The head of a small fighting robot is an open channel with two upright side plates. It lacks a face. Spectators should see from across the table which way the robot looks.

- The side plates are 31 mm apart inside and 24 mm high from the trunk's top.
- Each has two 2.2 mm holes, 4 mm behind the foot of its front edge, which leans back 1 mm towards the top, and 7.7 and 17.7 mm above the trunk's top. M2 screws come from outside.
- Fixings on the head's floor begin 9 mm behind the foot of the front edge.
- The face may be hit with 17 N.
- There is no room to hold a nut inside the head once the face is on.
- 200 a year, indoors.

The face has to bridge 31 mm and take screws from both sides without nuts. A small U of 1.5 mm 5052-H32 does both: laser cut, two folds, and ears tapped M2, which gives nearly four threads.

The ears fit inside the side plates and end 8 mm behind the foot of their front edge, short of the fixings on the floor. The front stands 2 mm ahead of that foot.

A slot of 19 x 6 mm across the face reads as a dark eye slit. The face is 15 mm high there, which leaves 9 mm of metal. A 17 N hit in the middle gives 17 x 28 / 4 = 119 N mm on 3.4 mm³, or 35 MPa, far below the sheet's yield of about 195. At the folds the face narrows to 9 mm, so the bends are short and free at both ends.

CAD program (build123d, mm):

```python
"""Visor. X points up, Y across the head and Z to the rear.

The origin is midway between the side plates, 12.7 above the trunk's top and 14 behind the foot of their front edge.
"""

import math
from build123d import *

SHEET = 1.5
M2 = 2.0
TIE_SLOT = (3.6, 1.6)
HEAD_WIDE = 34
VISOR_FRONT = -16
VISOR_Z = 12.7
VISOR_SCREWS = [(-10, VISOR_Z + z) for z in (-5, 5)]


def outline(rounds):
    """A face inside tangents drawn anticlockwise from round to round: (x, y, radius), hollow if negative, a corner if 0."""
    lines, edges = [], []
    for (x0, y0, r0), (x1, y1, r1) in zip(rounds, rounds[1:] + rounds[:1]):
        a = math.atan2(y1 - y0, x1 - x0) - math.acos((r0 - r1) / math.hypot(x1 - x0, y1 - y0))
        out = Vector(math.cos(a), math.sin(a))
        lines.append((Vector(x0, y0) + out * r0, Vector(x1, y1) + out * r1))
    for (start, end), (onward, _) in zip(lines, lines[1:] + lines[:1]):
        edges.append(Edge.make_line(start, end))
        if (onward - end).length > 1e-6:
            edges.append(Edge.make_tangent_arc(end, end - start, onward))
    return Face(Wire(edges))


def bend(start, end, inward, angle=90, t=SHEET):
    """The bend that begins at the edge start-end of a sheet's outer face; the sheet lies left of it, seen from inside."""
    start, end, inward = Vector(start), Vector(end), Vector(inward)
    section = Face(Wire.make_polygon([start, end, end + inward * t, start + inward * t]))
    return Solid.revolve(section, angle, Axis(start + inward * 2 * t, start - end))


def root(web_z):
    """Where a flange's flat begins, over a web whose outer face is at web_z."""
    return web_z - math.copysign(2 * SHEET, web_z)


def channel(ear, x0, x1, inside, web_z, rear_ear=None):
    """A U along x from x0 to x1: the web's outer face at web_z, and two ears, drawn in x and z, inside apart."""
    flat, up = inside / 2 - SHEET, -math.copysign(1, web_z)
    with BuildPart() as folded:
        with BuildSketch(Plane.XY.offset(web_z)):
            with Locations(((x0 + x1) / 2, 0)):
                Rectangle(x1 - x0, 2 * flat)
        extrude(amount=up * SHEET)
        add(bend((x0, -up * flat, web_z), (x1, -up * flat, web_z), (0, 0, up)))
        mirror(about=Plane.XZ)
        extrude(Plane.XZ.offset(inside / 2) * ear, SHEET, dir=(0, -1, 0))
        extrude(Plane.XZ.offset(-inside / 2) * (rear_ear or ear), SHEET, dir=(0, 1, 0))
    return folded.part


def holes(plane, points, d, deep=100):
    """Drills along the plane's normal, deep to either side of it."""
    with BuildSketch(plane) as drilled:
        with Locations(*points):
            Circle(d / 2)
    extrude(drilled.sketch, deep, both=True, mode=Mode.SUBTRACT)


def slots(plane, points, size=TIE_SLOT, angle=90, deep=100):
    """Cuts round-ended slots along the plane's normal."""
    with BuildSketch(plane) as cut:
        with Locations(*points):
            SlotOverall(*size, rotation=angle)
    extrude(cut.sketch, deep, both=True, mode=Mode.SUBTRACT)


VISOR_HOLES = [(z - VISOR_Z, y) for y, z in VISOR_SCREWS]

neck, z, inside = 4.5, root(VISOR_FRONT), HEAD_WIDE - 4 * SHEET
flat = inside / 2 - SHEET
ear = outline([(-neck, z, 0), (neck, z, 0), (6.5, z + 2.3, 2), (6.5, -8, 2), (-6.5, -8, 2), (-6.5, z + 2.3, 2)])
face = outline([(neck, flat, 0), (-neck, flat, 0), (-neck, flat - 4, 3), (-neck, 4 - flat, 3),
                (-neck, -flat, 0), (neck, -flat, 0), (neck, 4 - flat, 3), (neck, flat - 4, 3)])
with BuildPart() as visor:
    add(channel(ear, -neck, neck, inside, VISOR_FRONT))
    extrude(Plane.XY.offset(VISOR_FRONT) * face, SHEET, dir=(0, 0, 1))
    slots(Plane.XY, [(0, 0)], (19, 6))
    holes(Plane.XZ, VISOR_HOLES, M2)

result = visor.part
```
